Two radio parts share this mount at the rear of a camera quadcopter: a video antenna above the main plate and a receiver below it. 2,000 a year.

Datum: the midpoint between the mount's two M2 screws, on the plate's underside. The screws come from above, 9 mm to each side, and reach 4.5 mm below the plate. The plate is 3.5 mm thick. Its window is 15.4 mm wide at 16.7 mm ahead of the datum, 13.2 mm at 1.7 mm ahead, and closes to a point 26.3 mm behind.

The receiver is 10 x 10 x 2.4 mm with a ceramic antenna 3.5 mm high on top, which must look up through the window. Its wires leave forward, and adhesive tape holds it down. The video antenna has a stem of 3 to 3.5 mm, should lean back, and must pop out in a crash. Its lead goes down through the window.

Room: 13 mm below the plate, 17 mm ahead; above the plate, 4 mm ahead, because of the battery.

A stem that snaps in and pops out needs a springy material, so the mount is moulded TPU.

It goes in from below. A tray, 14 mm wide and 7.6 mm deep, bears on the plate's underside at its rear; farther ahead than 7 mm from the datum the window is wider than the tray, which hangs free there. Its pocket is 10.4 mm wide and open to the top and front, for the receiver's signal and wires.

From the tray a hollow tower rises through the window, leans back 25° and ends 12 mm above the plate. Along its back two jaws form a socket 10 mm long. The 2.7 mm bore grips a 3 mm stem, and the 2.2 mm mouth keeps it in until a knock pulls it out. The window stays open behind the tower for the lead.

TPU holds no M2 thread, so two ears have 2.8 mm seats for brass inserts, 4 mm long and flush with the top, where the screws draw them against the plate. Draft is 2°, and 0.6° in the pocket and the tower's hollow; the insert seats and the socket's bore have none. The grip on both stem sizes is to be tested.

The part in build123d (millimetres):

```python
"""Antenna mount, drawn where it sits in the craft: the datum is at (0, 57.7, 35), ahead is -Y, up is +Z."""

from math import cos, radians, sin, sqrt, tan
from build123d import *

EDGE = 0.2
DECK_Z = 20
STANDOFF_L = 15
PLATE_Z = DECK_Z + STANDOFF_L
PLATE_T = 3.5
TOP_Z = PLATE_Z + PLATE_T
DRAFT = 1
MOUNT_X = 9
EAR_D = 6.8
MOUNT_FLOOR = 2
INSERT_HOLE = 2.8
INSERT_L = 4
SOFT_PLAY, SOFT_DRAFT, SEAT_DRAFT = 0.2, 2, 0.6  # the receiver's pocket and the tower's hollow have the smaller draft
TRAY_SCREW_Y, TRAY_W, TRAY_Y, TRAY_H, TRAY_WALL = 57.7, 14, (42, 63), 7.6, 1.4
TOWER_Y, TOWER_W, TOWER_L, TOWER_TOP, TOWER_LEAN = 54.6, 9.4, 7, 50.5, 25
TOWER_CAP_L, TOWER_CHAMFER, TOWER_HOLLOW_W = 4, 0.8, 5.8
TOWER_BACK = TOWER_Y + TOWER_L
TOWER_TIP = TOWER_BACK + (TOWER_TOP - TOP_Z) * tan(radians(TOWER_LEAN))
SOCKET_BORE, SOCKET_MOUTH, SOCKET_L = 2.7, 2.2, 10  # snaps round a video antenna's stem of 3 to 3.5
SOCKET_AXIS, SOCKET_JAW, SOCKET_LEAD_IN = 1.75, 1.8, 30  # the axis lies behind the tower's back
RECEIVER_W = 10
RECEIVER_Y = 48.8
FOOT, HANG = (Align.CENTER, Align.CENTER, Align.MIN), (Align.CENTER, Align.CENTER, Align.MAX)
SLOPE, SOFT_SLOPE, SEAT_SLOPE = (tan(radians(a)) for a in (DRAFT, SOFT_DRAFT, SEAT_DRAFT))


def rounded(corners):
    """A face from corners (x, y, radius)."""
    with BuildSketch(mode=Mode.PRIVATE) as shape:
        with BuildLine():
            Polyline([c[:2] for c in corners], close=True)
        make_face()
        for x, y, radius in corners:
            if radius:
                fillet(shape.vertices().sort_by_distance((x, y, 0))[0], radius)
    face = shape.face()
    return face if face.normal_at().Z > 0 else -face


def both_sides(corners):
    return [(-x, y, r) for x, y, r in reversed(corners) if x] + corners


TRAY_SCREWS = [(side * MOUNT_X, TRAY_SCREW_Y) for side in (1, -1)]


def insert_holes(places):
    """Seats for the threaded inserts, cored on downward."""
    with BuildPart(mode=Mode.PRIVATE) as holes:
        with Locations(*[(x, y, PLATE_Z - INSERT_L) for x, y in places]):
            Cylinder(INSERT_HOLE / 2, INSERT_L, align=FOOT)
            Cone(INSERT_HOLE / 2 + TRAY_H * SOFT_SLOPE, INSERT_HOLE / 2, TRAY_H, align=HANG)
    return holes.part


def tower_back(inset, reach):
    """What lies behind the tower's leaning back, or behind a face inset from it."""
    back = TOWER_BACK - inset
    with BuildPart(mode=Mode.PRIVATE) as behind:
        with BuildSketch(Plane.YZ):
            Polygon((back, PLATE_Z - inset), (back + reach, PLATE_Z - inset), (back + reach, TOWER_TOP), (TOWER_TIP - inset, TOWER_TOP), (back, TOP_Z), align=None)
        extrude(amount=TOWER_W * 0.7, both=True)
    return behind.part


def antenna_socket():
    """Two jaws along the tower's back; the antenna's lead drops from their foot through the plate's window."""
    lean, half = radians(TOWER_LEAN), SOCKET_BORE / 2 + SOCKET_JAW
    lip = sqrt(SOCKET_BORE ** 2 - SOCKET_MOUTH ** 2) / 2
    flare = SOCKET_MOUTH / 2 + (SOCKET_JAW - lip) * tan(radians(SOCKET_LEAD_IN))
    foot = Plane((0, TOWER_BACK + SOCKET_AXIS / cos(lean), TOP_Z), x_dir=(1, 0, 0), z_dir=(0, sin(lean), cos(lean)))
    with BuildPart(mode=Mode.PRIVATE) as socket:
        with BuildSketch(foot.offset(SOCKET_L)):
            add(rounded(both_sides([(half, -SOCKET_AXIS - EDGE, 0), (half - EDGE, SOCKET_JAW, 0.6)])))
            Circle(SOCKET_BORE / 2, mode=Mode.SUBTRACT)
            add(rounded(both_sides([(SOCKET_MOUTH / 2, lip - EDGE, 0), (SOCKET_MOUTH / 2, lip + EDGE, 0), (flare, SOCKET_JAW, 0)])), mode=Mode.SUBTRACT)
        extrude(amount=-2 * SOCKET_L)
        split(bisect_by=Plane((0, TOWER_BACK, TOP_Z), z_dir=(0, -SOFT_SLOPE, 1)))
    return socket.part


def tower_hollow(reach=2 * TOWER_TOP):
    """The tower's open front, and the receiver's pocket under the plate."""
    with BuildPart(mode=Mode.PRIVATE) as hollow:
        with BuildSketch(Plane.XZ.offset(-TOWER_TIP)):
            with Locations((0, PLATE_Z - EDGE)):
                Rectangle(TOWER_HOLLOW_W, TOWER_TOP - TRAY_WALL - PLATE_Z + EDGE, align=(Align.CENTER, Align.MIN))
        extrude(amount=reach, taper=-SEAT_DRAFT)
        add(tower_back(TRAY_WALL, reach), mode=Mode.SUBTRACT)
        with BuildSketch(Plane.XZ.offset(-RECEIVER_Y - RECEIVER_W / 2 - SOFT_PLAY)):
            with Locations((0, PLATE_Z - TRAY_H + TRAY_WALL)):
                Rectangle(RECEIVER_W + 2 * SOFT_PLAY, TRAY_H, align=(Align.CENTER, Align.MIN))
        extrude(amount=reach, taper=-SEAT_DRAFT)
    return hollow.part


with BuildPart() as mount:
    with BuildSketch(Plane.XY.offset(PLATE_Z)):  # tower that leans back out of the plate's window
        with Locations((0, TOWER_Y)):
            Rectangle(TOWER_W, 3 * TOWER_L, align=(Align.CENTER, Align.MIN))
    extrude(amount=TOWER_TOP - PLATE_Z, taper=SOFT_DRAFT)
    with BuildSketch(Plane.YZ):
        Polygon((TOWER_Y, TOP_Z), (TOWER_TIP - TOWER_CAP_L, TOWER_TOP), (TOWER_Y, TOWER_TOP), align=None)
    extrude(amount=TOWER_W, both=True, mode=Mode.SUBTRACT)
    add(tower_back(0, 3 * TOWER_L), mode=Mode.SUBTRACT)
    chamfer(mount.edges().group_by(Axis.Z)[-1].filter_by(Axis.Y), TOWER_CHAMFER)
    add(antenna_socket())
    with BuildSketch(Plane.XY.offset(PLATE_Z)):
        with Locations((0, sum(TRAY_Y) / 2)):
            RectangleRounded(TRAY_W, TRAY_Y[1] - TRAY_Y[0], 1.5)
    extrude(amount=-TRAY_H, taper=SOFT_DRAFT)
    with Locations(*[(x, y, PLATE_Z) for x, y in TRAY_SCREWS]):
        Cone(EAR_D / 2 - TRAY_H * SOFT_SLOPE, EAR_D / 2, TRAY_H, align=HANG)
    with BuildSketch(Plane.XY.offset(PLATE_Z - MOUNT_FLOOR)):  # cored out under the tower
        with Locations((0, TOWER_Y + TOWER_L / 2 + 0.4)):
            RectangleRounded(TOWER_W, TOWER_L - TRAY_WALL, 1)
    extrude(amount=-TRAY_H, taper=-SOFT_DRAFT, mode=Mode.SUBTRACT)
    for room in (tower_hollow(), insert_holes(TRAY_SCREWS)):
        add(room, mode=Mode.SUBTRACT)

result = mount.part
```
